This part holds the pin on which the top of a fridge's glass door turns. The door's weight rests on a lower pivot.

Datum: the pin's axis, at the level of the door's top; left and right as seen from the front.
- Above: the flat underside of a metal bar, 7 mm up. It reaches from 76 mm left to 12 mm right, and from 2 to 27 mm behind the axis.
- The bar has two M5 threads, 36 and 64 mm left and 14.5 mm behind.
- The pin is a separate steel piece with a collar and an 8 mm tail, to be fixed for good. It runs in a sleeve in the door whose rim stands 1.2 mm up.
- Side load on the pin: 110 N, about 10 mm below this part.
- The pin must shift 2 mm left or right, to set the door level, with a worktop in place above.
- A cover's edge hangs 19 mm in front.
- Wiped with detergent; 3,000 a year.

A flat plate of 3 mm stainless 304 fits the 7 mm gap and leaves 4 mm above the door for the sleeve's rim, the pin's collar and low screw heads. It is laser cut and tumbled, with no folds.

The worktop blocks access from above, so the screws go in from below, where a key reaches with the door open. Their holes are slots of 10.5 x 5.5 mm, which let the plate move 2.75 mm each way.

The pin's tail is riveted into an 8 mm hole, countersunk to 10.4 mm on the upper side. The bar lies partly over the pin, so the riveted head has to end flush.

The plate is 87 x 34 mm. The side load bends it beside the pin's hole: 110 N x 12 mm over a section of 26 x 3 mm is about 35 MPa, far below the yield of 304.

The model, in FreeCAD:

```python
"""Upper hinge. Screwed from below, where a key reaches with the door open; its slots set the door level.
Drawn on the pin's axis, with its underside at z = 0, which is 4 mm above the door's top"""

import FreeCAD as App
import Part
from FreeCAD import Vector

PLATE = 3
FACE_Y = 47
PIVOT_X = 284
PIVOT_Y = 20
PIN_TAIL = 8
PIN_HEAD = 10.4
BLOCK_X, BLOCK_SECTION, HINGE_SLOT = (208, 296), (25, 16), (10.5, 5.5)
UPPER_HINGE_SCREWS = [(x, FACE_Y - BLOCK_SECTION[0] / 2) for x in (220, 248)]


def patch(us, vs):
    """A rectangle between two values on each axis of the sketch."""
    return Part.makePlane(us[1] - us[0], vs[1] - vs[0], Vector(us[0], vs[0], 0))


def slot(x, y, length, width):
    """A round-ended slot along X, centred on x, y."""
    r = width / 2
    h = length / 2 - r
    edges = [
        Part.LineSegment(Vector(x - h, y - r, 0), Vector(x + h, y - r, 0)),
        Part.Arc(Vector(x + h, y - r, 0), Vector(x + h + r, y, 0), Vector(x + h, y + r, 0)),
        Part.LineSegment(Vector(x + h, y + r, 0), Vector(x - h, y + r, 0)),
        Part.Arc(Vector(x - h, y + r, 0), Vector(x - h - r, y, 0), Vector(x - h, y - r, 0)),
    ]
    return Part.Face(Part.Wire([e.toShape() for e in edges]))


drilled = True

hinge = patch((BLOCK_X[0] - PIVOT_X, 11), (-11, FACE_Y - PIVOT_Y - 4)).extrude(
    Vector(0, 0, PLATE)
)
corners = [e for e in hinge.Edges if e.BoundBox.ZLength > PLATE / 2]
hinge = hinge.makeFillet(3, corners)

for x, y in UPPER_HINGE_SCREWS:
    hinge = hinge.cut(
        slot(x - PIVOT_X, y - PIVOT_Y, *HINGE_SLOT).extrude(Vector(0, 0, PLATE))
    )
if drilled:
    hinge = hinge.cut(Part.makeCylinder(PIN_TAIL / 2, PLATE))
    # 90 degree countersink
    hinge = hinge.cut(
        Part.makeCone(0, PIN_HEAD / 2, PIN_HEAD / 2, Vector(0, 0, PLATE - PIN_HEAD / 2))
    )

result = hinge
Part.show(result)
```
